- Cross wall at the aft end of a blimp gondola's battery bay. A battery goes in through it above, a ballast drawer below.
- Datum: y from the centre plane, z up from the gondola's underside.
- Fits between floor (top z 2), tray (underside z 74) and side frames 112.4 apart, which have slots 20.2 high centred on z 40.
- Battery shelf: 46 wide, 3 thick, underside z 30, runs through the wall. The battery on it is 34 wide and 24 high, and is lifted 3.5 to go in.
- Downward range sensor: stands on the floor ahead of the wall, and goes in and out through the wall to the right of the shelf, between y -48 and -28 and z 38 and 59.
- Drawer: 64 wide, 23 high, sliding on the floor. Its latches hook behind the wall's front face, out to y ±33.1, and hold 12 N if the gondola stands on its tail.
- Drawer runners: 3 thick, at y ±33.8, with ends 4 high that enter the wall at the floor.
- Quantity: one a year.

Two openings and a shelf have to share 72 mm of height, and the sheet left between them has to stay in one piece. I use 3 mm plywood, cut by laser.

The drawer's opening is 64.6 × 23.6 mm. That gives 0.3 mm of play a side and leaves 0.8 mm of wood for each latch to hook on.

The battery's window is 98.4 mm wide and runs from z 33 to 67, which clears the lifted battery by 6.5 mm. It leaves 7 mm bands at the top and sides. The range sensor needs that width: it passes the side band with 1.2 mm to spare.

Between the two openings runs a bar. It is 7.4 mm deep at its ends and 4.4 mm under the shelf, where a 46.2 mm notch lets the shelf in. The shelf is glued there and stiffens the bar.

Notches at the floor take the runners. They open into the drawer's opening, which leaves steps 3.1 mm wide and 4.1 mm high in its lower corners. Nothing there stops a runner from leaning into the drawer's way, so press its end outward while the glue sets. A 20 mm tab on each side fits the frame's slot, so the wall stands square before the glue sets.

CAD program (CadQuery, mm):

```python
"""Bulkhead at the aft end of the bay: the ballast drawer passes below its bar, the battery above.
Drawn lying on its aft face: x here is the gondola's y, y here is its height z, and the thickness runs forward."""

import cadquery as cq

WIDTH = 120
SKIN, PANEL, PLY = 0.8, 2, 3  # birch plywood: side skins; walls, floor, tray and ribs; side frames, bulkheads and deck
PLAY = 0.2  # in slots and notches
WINDOW_R = 4
TAB = 20
TRAY_Z = 76  # top face
BULKHEAD_TAB_Z = 40
BULKHEAD_BAND = 7
RUNNER_TAB = 4
SHELF_Z = 30
SHELF_W = 46
BALLAST_SIZE = (92, 64, 23)
BALLAST_PLAY = 0.3
INSIDE = WIDTH / 2 - SKIN - PLY  # half the room between the side frames
TRAY_UNDER = TRAY_Z - PANEL
BAY_Y = BALLAST_SIZE[1] / 2 + BALLAST_PLAY  # half the drawer's opening


def bulkhead_blank():
    runner_x = BAY_Y + PLY / 2
    return (
        cq.Workplane("XY")
        .moveTo(0, (PANEL + TRAY_UNDER) / 2)
        .rect(2 * INSIDE, TRAY_UNDER - PANEL)
        .extrude(PLY)
        .moveTo(0, BULKHEAD_TAB_Z)
        .rect(2 * (INSIDE + PLY), TAB)
        .extrude(PLY)
        .pushPoints([(-runner_x, PANEL), (runner_x, PANEL)])
        .rect(PLY + PLAY, 2 * RUNNER_TAB + PLAY)  # notches for the runners
        .cutBlind(PLY)
    )


sill, top, blank = SHELF_Z + PLY, TRAY_UNDER - BULKHEAD_BAND, bulkhead_blank()
window = (
    cq.Workplane("XY")
    .moveTo(0, (sill + top) / 2)
    .rect(2 * (INSIDE - BULKHEAD_BAND), top - sill)
    .extrude(PLY)
    .edges("|Z")
    .fillet(WINDOW_R)
)
bulkhead = (
    blank.cut(window)
    .moveTo(0, sill)
    .rect(SHELF_W + PLAY, 2 * PLY)  # notch for the shelf
    .cutBlind(PLY)
    .moveTo(0, PANEL)
    .rect(2 * BAY_Y, 2 * (BALLAST_SIZE[2] + 2 * BALLAST_PLAY))
    .cutBlind(PLY)
)

result = bulkhead
```
